Four of these, 80 a year, grip anodised motor cups of 48 g in pairs without marking them. Seen from the gripper's axis and its lower face, the finger seats on a jaw face 22 mm out, which is 10 wide, reaches 18 down and has M3 threads 5 and 14 down. The cup hangs on the same axis with its 40 mm rim 34 down, and below that a 38 mm waist runs from 35.9 to 52.2. Each jaw pushes inward with 60 N and opens by 3 mm.

Acetal is softer than the anodised cup and machines easily, which suits 80 a year. The pad grips inside the waist, so the rim also stops the cup from slipping down. It is 15 high, from 36.5 to 51.5, and leaves at least 0.6 to each shoulder.

The pad stands 4 proud of the jaw's face and is hollowed to the waist's 38 mm diameter, which centres the cup. Opened by 3, the pad stays 21.9 from the axis and clears the 20 mm rim radius by 1.9. The shank above the pad stays 2 outside the rim when closed.

A section of 16 x 8 carries the grip. At the lower screw hole, 60 N on a 30 mm lever gives 13 MPa. The top stops 1 below the gripper's body.

The outline is milled from both sides. The hollow is cut with the finger standing on end.

The model, in build123d:

```python
"""Finger."""

from functools import cache
from build123d import *

CLEAR = {3: 3.4, 4: 4.5, 5: 5.5, 6: 6.6, 8: 9, 10: 11, 16: 17.5}  # ISO 273 clearance holes
CENTRE = [(0, 0)]
JAW_OUT = 22
FINGER_W, FINGER_T, FINGER_L, FINGER_PAD, FINGER_SCREWS = 16, 8, 51.5, 15, [(0, -5), (0, -14)]
CUP_WAIST = 38


def across(axis, level=0):
    """The sketch plane across an axis, at a level on it."""
    return {"x": Plane.YZ.offset(level), "y": Plane.XZ.offset(-level), "z": Plane.XY.offset(level)}[axis]


def block(x0, x1, y0, y1, z0, z1, mode=Mode.ADD):
    with Locations(((x0 + x1) / 2, (y0 + y1) / 2, (z0 + z1) / 2)):
        Box(abs(x1 - x0), abs(y1 - y0), abs(z1 - z0), mode=mode)


def boss(d, start, end, at=CENTRE, axis="z", mode=Mode.ADD):
    with Locations(*[across(axis, (start + end) / 2).location * Pos(u, v) for u, v in at]):
        Cylinder(d / 2, abs(end - start), mode=mode)


def holes(d, start, end, at=CENTRE, axis="z"):
    boss(d, start, end, at, axis, Mode.SUBTRACT)


@cache
def make_finger():
    """Its seat lies on y = 0 and its top 1 under z = 0; the pad is hollowed to the workpiece's waist."""
    with BuildPart() as finger:
        block(-FINGER_W / 2, FINGER_W / 2, 0, FINGER_T, -FINGER_L, -1)
        block(-FINGER_W / 2, FINGER_W / 2, -4, 0, -FINGER_L, FINGER_PAD - FINGER_L)
        holes(CUP_WAIST, -FINGER_L, 0, [(0, -JAW_OUT)])
        holes(CLEAR[3], 0, FINGER_T, FINGER_SCREWS, "y")
    return finger.part


result = make_finger()
```
